- Job: closes the drain hole in the bow of a small radio-controlled boat. The owner pulls it out by hand to pour out water that got into the hull, then pushes it back.
- Hole: 5 mm, plain and round, through a flat ABS deck 2.2 mm thick. Datum is the hole's centre on the deck's upper face.
- Room: nothing else stands on the deck within 11 mm of the centre. Below, the hull is open for more than 20 mm.
- Loads: rain, spray and a short wave over the bow; otherwise only the fingers. It must not drop out when the boat is turned over.
- Environment: fresh water, strong sun, frost in storage.
- Quantity: 20,000 a year.

The plug has to seal a plain hole, hold itself in and come out with two fingers, so one piece of rubber does it all. EPDM stands sun and water. It is pressed in a shut mould that parts under the head, and is soft enough to pull its bead out of the cavity.

- The shank is 5.5 mm in a 5 mm hole, so it is squeezed by about 9% all round. It stays straight for 2.2 mm, the deck's thickness.
- Below the deck it swells to a bead of 6.1 mm, which keeps it in when the boat is upside down.
- From the bead it tapers to 4.1 mm at the tip, 6 mm down, which finds the hole easily.
- The head is 8.5 mm wide, so it covers 1.75 mm of deck around the hole, and 5 mm high for fingertips. Its top edge is rounded by 0.8 mm.

The model, in build123d:

```python
"""Drain plug. A bead on its shank catches under the deck."""

from math import radians, tan
from build123d import *

WALL = 2.2  # the deck's thickness
DRAFT = 1.5
PIN_DRAFT = 0.6
DRAIN_D = 5
DRAIN_HEAD = (8.5, 5)


def lean(height, angle=DRAFT):
    return abs(height) * tan(radians(angle))


def level(x, y, z0, z1):
    """The plane at z0 that faces z1."""
    return Plane((x, y, z0), x_dir=(1, 0, 0), z_dir=(0, 0, 1 if z1 > z0 else -1))


def peg(x, y, z0, z1, d, draft=PIN_DRAFT):
    """A boss or cored hole, d across at z0, that narrows toward z1."""
    if not draft:
        return Solid.make_cylinder(d / 2, abs(z1 - z0), level(x, y, z0, z1))
    return Solid.make_cone(d / 2, d / 2 - lean(z1 - z0, draft), abs(z1 - z0), level(x, y, z0, z1))


def turned(points, axis=Axis.Z):
    """A solid of revolution about Z or Y from (radius, height) corners."""
    with BuildPart() as part:
        with BuildSketch(Plane.XZ if axis == Axis.Z else Plane.XY):
            Polygon(*points, align=None)
        revolve(axis=axis)
    return part.part.solid()


shank = DRAIN_D / 2 + 0.25
with BuildPart() as plug:
    add(peg(0, 0, 0, DRAIN_HEAD[1], DRAIN_HEAD[0], 2))
    fillet(plug.edges().sort_by(Axis.Z)[-1], 0.8)
    add(turned([(0, 0), (shank, 0), (shank, -WALL), (shank + 0.3, -WALL - 0.6), (shank - 0.7, -6), (0, -6)]))

result = plug.part
```
